- Carries an optical encoder's board on a motor and keeps its sensor true to the shaft.
- Datum: the motor's rear face, distances rearward; x points to the cable's side.
- The shaft's tail bearing, 6 mm in diameter, stands out 1 mm.
- Two 2.2 mm screws on a 12.7 mm circle, at −20° and 160°, hold the part to the motor.
- Motor terminals, 2.8 × 0.4 mm, stand at (0, ±9.1) up to 3.6 mm; leads are soldered to them. One 0.8 mm lead runs forward beside the motor and back, at y = −11.8.
- Board: underside at 5 mm. The sensor's two 2 mm pegs pass it at (10.4, ±3.6) and reach 0.8 mm below.
- Two 2 mm thread-forming screws at (13.6, ±8.2) come down through cover and board, to 0.5 mm.
- Cover: outside a 15 mm radius with a square nose to x = 22.9, 23 mm wide; wall 1.3 mm.
- The motor may reach 94 °C.
- 3,000 yearly.

What matters is the path from shaft to sensor. I centre the base on the bearing itself and stand the sensor's pegs directly in the base, so the board's own holes don't count. The pilot bore, 6.02 mm, and the peg holes, 2.02 mm, are reamed in one jig after moulding, since moulded holes alone would be too loose.

The rest is as moulded, in PBT with 30% glass, which keeps its shape on a hot motor. A 1.5 mm floor follows the cover's outline. A lip 2.2 mm high locates the cover from inside with 0.12 mm of play.

The board lies 5 mm up on six supports: two 4.2 mm pillars for the screws, two 4 mm posts round the pegs and two small rests near the shaft. Webs tie the pillars to the lip. Their 1.7 mm pilots run right down through the floor, which suits the long screws.

Two windows, 4.6 mm wide, leave room for the terminals and their leads.

The part in FreeCAD (millimetres):

```python
"""Encoder base. stock: what the mould leaves to be reamed in the pilot bore and the holes for the pegs."""

import math
import FreeCAD as App
import Part
from FreeCAD import Vector

LEAD_IN = 0.3  # chamfer round the top of the lip
TAIL_BEARING = (2, 6, 2.5)
DRAFT = 0.6
BOSS_CIRCLE = 12.7
BOSS_CLOCK = -20
TAPPING_CLEAR = 2.6
ENCODER_R = 15
NOSE_X, NOSE_HALF, NOSE_R = 22.9, 11.5, 3
BASE_T, SHELL_T, BASE_LIP_T, BASE_LIP_H, SHELL_PLAY = 1.5, 1.3, 1.1, 2.2, 0.12
SHELL_DRAFT, TIE_T = 1, 1
WINDOW_W, WINDOW_FROM, WINDOW_TO = 4.6, 8, 12.45  # for a tab and its lead
LOCATING = 0.02  # play of the reamed fits from the tail bearing to the base, and from the base to the pegs of the sensor (the fork)
PILLAR_AT, PILLAR_D, PILLAR_PILOT = (13.6, 8.2), 4.2, 1.7
REST_AT, REST_D = (0, 5.2), 2
BOARD_UP = 5
FORK_PEG_AT = (10.4, 3.6)
FORK_PEG_D = 2
FORK_POST_D = 4


def arc(x, y, z, radius, start, end):
    return Part.ArcOfCircle(Part.Circle(Vector(x, y, z), Vector(0, 0, 1), radius), start, end)


def joined(arcs):
    """A closed wire of arcs with a straight line from each to the next."""
    edges = []
    for this, following in zip(arcs, arcs[1:] + arcs[:1]):
        edges.append(this.toShape())
        edges.append(Part.LineSegment(this.EndPoint, following.StartPoint).toShape())
    return Part.Wire(edges)


def encoder_outline(inset=0.0, z=0.0, radius=ENCODER_R, nose=NOSE_X, half=NOSE_HALF, corner=NOSE_R):
    """A circle and a square nose with round corners, joined by tangents."""
    centre = Vector(nose - corner, half - corner, 0)
    lean = math.atan2(centre.y, centre.x) + math.acos((radius - corner) / centre.Length)
    radius, corner = radius - inset, corner - inset
    back = arc(0, 0, z, radius, lean, 2 * math.pi - lean)
    lower = arc(centre.x, -centre.y, z, corner, -lean, 0)
    upper = arc(centre.x, centre.y, z, corner, 0, lean)
    return joined([back, lower, upper])


def both_sides(x, y, z=0.0):
    return [Vector(x, y, z), Vector(x, -y, z)]


def pillar_ties(width, inset, height):
    """A web from each pillar out into the wall beside it."""
    inside = Part.Face(encoder_outline(inset, BASE_T)).extrude(Vector(0, 0, height))
    ties = []
    for y in (PILLAR_AT[1], -PILLAR_AT[1] - PILLAR_D):
        corner = Vector(PILLAR_AT[0] - width / 2, y, BASE_T)
        ties.append(Part.makeBox(width, PILLAR_D, height, corner).common(inside))
    return ties


def window_outline(middle, grow, z):
    """A rectangle with round corners, grown by an offset."""
    radius = WINDOW_W / 3
    dx, dy = WINDOW_W / 2 - radius, (WINDOW_TO - WINDOW_FROM) / 2 - radius
    corners = [(dx, dy), (-dx, dy), (-dx, -dy), (dx, -dy)]
    return joined([
        arc(x, middle + y, z, radius + grow, i * math.pi / 2, (i + 1) * math.pi / 2)
        for i, (x, y) in enumerate(corners)
    ])


stock = 0.0

lip = SHELL_T + SHELL_PLAY
slope = math.tan(math.radians(SHELL_DRAFT))
lip_top = BASE_T + BASE_LIP_H
plate = Part.Face(encoder_outline()).extrude(Vector(0, 0, BASE_T))

# lip that locates the cover
chamfer_drop = LEAD_IN * math.cos(math.radians(SHELL_DRAFT))
lip_outside = Part.makeLoft([
    encoder_outline(lip, BASE_T),
    encoder_outline(lip + (BASE_LIP_H - chamfer_drop) * slope, lip_top - chamfer_drop),
    encoder_outline(lip + BASE_LIP_H * slope + LEAD_IN, lip_top),
], True, True)
lip_inside = Part.makeLoft([
    encoder_outline(lip + BASE_LIP_T, BASE_T),
    encoder_outline(lip + BASE_LIP_T - BASE_LIP_H * slope, lip_top),
], True, True)
added = [lip_outside.cut(lip_inside)]

# the board lies on two pillars, two posts and two rests
post_h = BOARD_UP - BASE_T
for at, diameter in ((PILLAR_AT, PILLAR_D), (FORK_PEG_AT, FORK_POST_D), (REST_AT, REST_D)):
    for point in both_sides(*at, BASE_T):
        added.append(Part.makeCone(diameter / 2, diameter / 2 - post_h * slope, post_h, point))

# each pillar is joined to the lip
added += pillar_ties(PILLAR_D - TIE_T, lip + BASE_LIP_T / 2, BASE_LIP_H - LEAD_IN)
base = plate.multiFuse(added).removeSplitter()

holes = []
for side in (1, -1):
    middle = side * (WINDOW_FROM + WINDOW_TO) / 2
    holes.append(Part.makeLoft([
        window_outline(middle, 0, 0),
        window_outline(middle, BASE_T * slope, BASE_T),
    ], True, True))
holes.append(Part.makeCylinder((TAIL_BEARING[1] + LOCATING - stock) / 2, BOARD_UP))
for point in both_sides(*FORK_PEG_AT):
    holes.append(Part.makeCylinder((FORK_PEG_D + LOCATING - stock) / 2, BOARD_UP, point))
for angle in (BOSS_CLOCK, BOSS_CLOCK + 180):
    turn = math.radians(angle)
    point = Vector(BOSS_CIRCLE / 2 * math.cos(turn), BOSS_CIRCLE / 2 * math.sin(turn), 0)
    holes.append(Part.makeCylinder(TAPPING_CLEAR / 2, BOARD_UP, point))
for point in both_sides(*PILLAR_AT):  # pilots of the cover screws
    pilot_top = PILLAR_PILOT / 2 + BOARD_UP * math.tan(math.radians(DRAFT))
    holes.append(Part.makeCone(PILLAR_PILOT / 2, pilot_top, BOARD_UP, point))

result = base.cut(holes)
Part.show(result)
```
